- Lower half of a drone's folding arm, with motor seat and landing foot; 400,000 a year.
- Datum: hinge axis, x along the arm, z from the ground.
- Hinge: 3.4 mm journal between faces at z 18.75 and 22.85.
- Body's sprung nose: radius 0.55, centre 3.95 from the axis, up to z 20.5; at 152° with the arm open, 270° folded.
- Stops: open, a face 3.3 mm out toward 152°, 2.9 to 4.3 mm along toward 62°; folded, a wall 2.35 mm from the centre line.
- Motor: 7 × 16 mm can, x 19.1, top at z 27.3; two 0.5 mm leads from its lower end.
- Upper half: joins at z 20.8; barb 4.55 mm beyond the motor axis, 0.32 proud, 1.4 wide, catching at z 23.05. Its 5.48 mm eye surrounds the hinge.
- Guard collar, z 16.8 to 18.3, pushed up from below: 9.1 mm bore, keyway 3.8 wide reaching 5.5 toward the hinge, turned 3°.

The motor's seat and the hinge's bore both sit in this half, so their distance does not depend on a joint. It is injection moulded in ABS, with a slide for the clip's eye.

The root has a 3.5 mm bore and a 5.4 mm sleeve that fills the upper half's eye and keeps the leads off the journal. Two 120° notches take the sprung nose. Each lies 3° beyond its stop, so the nose presses on one flank and holds the arm against the stop.

In the cup, four ribs on 6.95 mm grip the can dry and a ledge at z 11.3 carries it. The leads rise in a hollow rib, which also keys the guard's collar. A small barb below keeps the collar up. The foot is a peg down to z 0.

A loop 1.1 mm thick clips over the upper half's barb. The cup's wall is cut away behind it so that it can bend, at 1.5 × 0.32 × 1.1 / 3.8² = 3.7% strain: fit for service, not daily opening.

The model, in CadQuery:

```python
"""Arm bottom A."""

import cadquery as cq
from math import cos, radians, sin, tan

ARM_L, ARM_ANGLE = 19.1, 28                    # hinge to rotor; open, from the cross axis
FOLD = 90 + ARM_ANGLE                          # folded, the arms lie along the body
WALL = 1.1
SEAM = 20.8
ARM_LOW, ARM_HIGH, ARM_W, ROOT_R = 18.8, 22.8, 4.7, 3.9
ROOT_BORE = 3.5
SLEEVE = 5.4
DETENT_R, DETENT_AT, DETENT_PRESS = 0.55, 3.95, 0.3            # its nose, how far from the hinge, how far a notch bends it back
NOTCH_HALF, NOTCH_LEAD = 60, 3                 # half the vee's angle; a notch lies so far beyond its stop, so that the nose keeps the arm on it
OPEN_STOP = (-3.3, 2.9, 4.3)                   # face, and from and to along the body
MOTOR_D = 7
MOTOR_L = 16
MOTOR_TOP = 27.3
MOTOR_END = MOTOR_TOP - MOTOR_L
CAN_BORE = MOTOR_D + 0.1
MOTOR_SEAT, SEAT_L, SEAT_RIBS = MOTOR_D - 0.05, 7, (55, -55, 155, -155)    # ribs without draft grip it dry
POD_D = 9.1
BAND_D = 10.2
BAND_LOW = 18.3
CUP_END, CUP_END_D, STEP_D, STEP_Z, FOOT_D = 7.5, 8.8, 5.4, 4.8, 2.3
CUP_TURN = 3                                   # cup and guard are turned outward on the arm
RIB_W, RIB_OUT, LEAD_WAY = 3.8, 5.5, 1.8       # the leads rise in a rib on the inner side
WINDOWS, WINDOW_W, WINDOW_TOP = (0, 110, -110), 1.9, 12.6
CLIP_W, CLIP_EYE, CLIP_T, CLIP_IN = 4, 1.6, 1.1, POD_D / 2     # a loop on the cup clips over a barb on the cap's flat
CLIP_ROOT = 19.4
CLIP_CATCH = 23.2
GUARD_BARB, BARB_RAMP = 0.3, 30                # under the guard's collar, and the slope that the collar comes off over
COLLAR_LOW = 16.8


def polar(r, degrees):
    return r * cos(radians(degrees)), r * sin(radians(degrees))


def both_sides(half):
    """The whole outline, anticlockwise, from its half at positive x."""
    return [*half, *[(-x, y) for x, y in reversed(half)]]


def rectangle(x0, x1, y0, y1):
    return [(x0, y0), (x1, y0), (x1, y1), (x0, y1)]


def set_in(points, by):
    """An anticlockwise polygon with every side moved inward."""
    corners = [cq.Vector(*p) for p in points]
    normals = [cq.Vector(0, 0, 1).cross((b - a).normalized()) for a, b in zip(corners, corners[1:] + corners[:1])]
    return [p + (m + n) * (by / (1 + m.dot(n))) for p, m, n in zip(corners, normals[-1:] + normals[:-1], normals)]


def prism(points, *levels):
    """A drafted prism on a polygon. Each level is a height, and how far the sides stand in there."""
    wires = [cq.Wire.makePolygon([p + cq.Vector(0, 0, z) for p in set_in(points, by)], close=True) for z, by in levels]
    return cq.Workplane(obj=cq.Solid.makeLoft(wires, True))


def turned(*profile):
    """A solid of revolution about z, through (radius, height) points."""
    return cq.Workplane("XZ").polyline(profile).close().revolve(360, (0, 0), (0, 1))


def about_z(body, angle):
    return body.rotate((0, 0, 0), (0, 0, 1), angle)


def on_pod(body):
    return about_z(body, CUP_TURN).translate((ARM_L, 0, 0))


def arm_bar(z0, z1, edge):
    """Half an arm with its root: full size at z0, the seam, with a bevelled edge at z1."""
    way = 1 if z1 > z0 else -1
    bar = prism(rectangle(0, ARM_L, -ARM_W / 2, ARM_W / 2), (z0, 0), (z1 - way * edge, 0.03), (z1, edge + 0.03))
    return bar.union(turned((0, z0), (ROOT_R, z0), (ROOT_R - 0.02, z1 - way * 0.2), (ROOT_R - 0.2, z1), (0, z1)))


def lead_channel(z0, z1):
    return prism(rectangle(ROOT_R + 0.9 if z1 < z0 else 0, ARM_L - 2, WALL - ARM_W / 2, ARM_W / 2 - WALL), (z0, 0), (z1, 0.05))


def root_bore():
    """It tapers as the journal does."""
    r = ROOT_BORE / 2
    return turned((0, ARM_LOW), (r + 0.35, ARM_LOW), (r, ARM_LOW + 0.35), (r - 0.035, ARM_HIGH), (0, ARM_HIGH))


def rib_outline():
    return [(-RIB_OUT, RIB_W / 2), (-RIB_OUT, -RIB_W / 2), (-2, -RIB_W / 2 - 1.2), (-2, RIB_W / 2 + 1.2)]


def cup_windows():
    """Three windows that run out through the cup's end."""
    outline = both_sides([(WINDOW_W / 2 + 0.1, STEP_Z), (WINDOW_W / 2, WINDOW_TOP - 0.4), (WINDOW_W / 2 - 0.4, WINDOW_TOP)])
    window = cq.Workplane("YZ", origin=(STEP_D / 2, 0, 0)).polyline(outline).close().extrude(3)
    windows = cq.Workplane()
    for angle in WINDOWS:
        windows = windows.add(about_z(window, angle))
    return windows


def cup_room():
    """The motor's seat with its ledge and ribs, the room under it and the way up for its leads."""
    r = CAN_BORE / 2
    rib = turned((0, MOTOR_END), (0.4, MOTOR_END), (0.4, MOTOR_END + SEAT_L), (0.15, MOTOR_END + SEAT_L + 0.9), (0, MOTOR_END + SEAT_L + 0.9))
    room = turned((0, STEP_Z + WALL), (STEP_D / 2 - WALL - 0.15, STEP_Z + WALL), (STEP_D / 2 - WALL, CUP_END + WALL), (r - 0.65, CUP_END + WALL), (r - 0.55, MOTOR_END),
                  (r, MOTOR_END), (r + 0.085, SEAM - 0.3), (r + 0.35, SEAM), (0, SEAM))
    for angle in SEAT_RIBS:
        room = room.cut(rib.translate((*polar(MOTOR_SEAT / 2 + 0.4, angle), 0)))
    return room.union(prism(rectangle(WALL - RIB_OUT, -2, -LEAD_WAY / 2, LEAD_WAY / 2), (CUP_END + WALL, 0.25), (SEAM, 0)))


def clip_relief():
    """The cup's wall is cut away behind and beside its clip, which can then bend."""
    return prism([(0, 0), polar(10, -36), polar(10, 36)], (CLIP_ROOT, 0), (SEAM, -0.03)).translate((ARM_L, 0, 0))


def clip_eye():
    """The eye of the clip. It runs on down through the clip's foot to the guard's barb."""
    return prism(rectangle(ARM_L + CLIP_IN, ARM_L + 20, -CLIP_EYE / 2, CLIP_EYE / 2), (BAND_LOW, 0), (CLIP_CATCH, 0))


def clip_loop():
    """It stands on a foot on the cup's wall."""
    inner, outer, top, half = ARM_L + CLIP_IN, ARM_L + CLIP_IN + CLIP_T, CLIP_CATCH + CLIP_T + 0.1, CLIP_W / 2
    foot = prism(rectangle(inner - 0.7, outer, -half, half), (BAND_LOW, 0), (CLIP_ROOT, 0))
    return foot.union(prism(rectangle(inner, outer, -half, half), (CLIP_ROOT, 0), (CLIP_CATCH, 0), (top - 0.2, 0.01), (top, 0.2)))


def guard_barb():
    """The collar rides up its long ramp, and comes off again over the short one."""
    r, ramp = ARM_L + POD_D / 2, GUARD_BARB / tan(radians(BARB_RAMP))
    return (
        cq.Workplane("XZ")
        .polyline([(r - GUARD_BARB, COLLAR_LOW + ramp), (r + GUARD_BARB, COLLAR_LOW - ramp), (r - GUARD_BARB, COLLAR_LOW - 2.8)])
        .close()
        .extrude(CLIP_EYE / 2 - 0.1, both=True)
    )


def detent_notch():
    """A vee. With the arm on its stop, the nose stands on one flank, bent back by DETENT_PRESS."""
    (x, y), (along, across) = polar(DETENT_AT + DETENT_PRESS, NOTCH_LEAD), polar(1, NOTCH_HALF)
    apex = x - (DETENT_R + y * along) / across
    flank = [(apex + s * along, s * across) for s in (1.6, 0.15)]
    return prism([*flank, *[(u, -v) for u, v in flank[::-1]]], (ARM_LOW - 0.1, 0), (SEAM, 0))


def make_arm_bottom_a():
    """For the rear left and the front right."""
    face, _, high = OPEN_STOP
    stop = prism([(face, 1), (0, 1), (0, ROOT_R - 0.3), (-2.2, high - 0.1), (face, high - 0.1)], (ARM_LOW, 0), (SEAM, 0))      # meets the open stop
    cup = turned((0, 0), (FOOT_D / 2 - 0.5, 0), (FOOT_D / 2 - 0.1, 0.4), (FOOT_D / 2 + 0.05, STEP_Z), (STEP_D / 2 - 0.7, STEP_Z), (STEP_D / 2 - 0.15, STEP_Z + 0.6),
                 (STEP_D / 2, CUP_END), (CUP_END_D / 2 - 0.4, CUP_END), (CUP_END_D / 2, CUP_END + 0.4), (POD_D / 2, COLLAR_LOW), (POD_D / 2, BAND_LOW),
                 (BAND_D / 2 - 0.05, BAND_LOW), (BAND_D / 2, SEAM), (0, SEAM))
    rib = prism(rib_outline(), (CUP_END, 0.65), (CUP_END + 0.4, 0.3), (COLLAR_LOW, 0), (BAND_LOW, 0), (ARM_LOW + 0.6, -0.04))
    sleeve = turned((0, SEAM), (SLEEVE / 2, SEAM), (SLEEVE / 2 - 0.02, ARM_HIGH - 0.2), (SLEEVE / 2 - 0.2, ARM_HIGH), (0, ARM_HIGH))
    arm = (
        arm_bar(SEAM, ARM_LOW, 0.5)
        .union(about_z(stop, -ARM_ANGLE))
        .union(on_pod(cup))
        .union(on_pod(rib))
        .cut(on_pod(cup_room()))
        .cut(on_pod(cup_windows()))
        .cut(lead_channel(SEAM, ARM_LOW + WALL))
        .cut(clip_relief())
        .union(clip_loop())
        .union(guard_barb())
        .union(sleeve)
        .cut(clip_eye())
        .cut(root_bore())
    )
    for turn in (-NOTCH_LEAD, FOLD + NOTCH_LEAD):       # open, folded
        arm = arm.cut(about_z(detent_notch(), 180 - ARM_ANGLE + turn))
    return arm


result = make_arm_bottom_a()
```
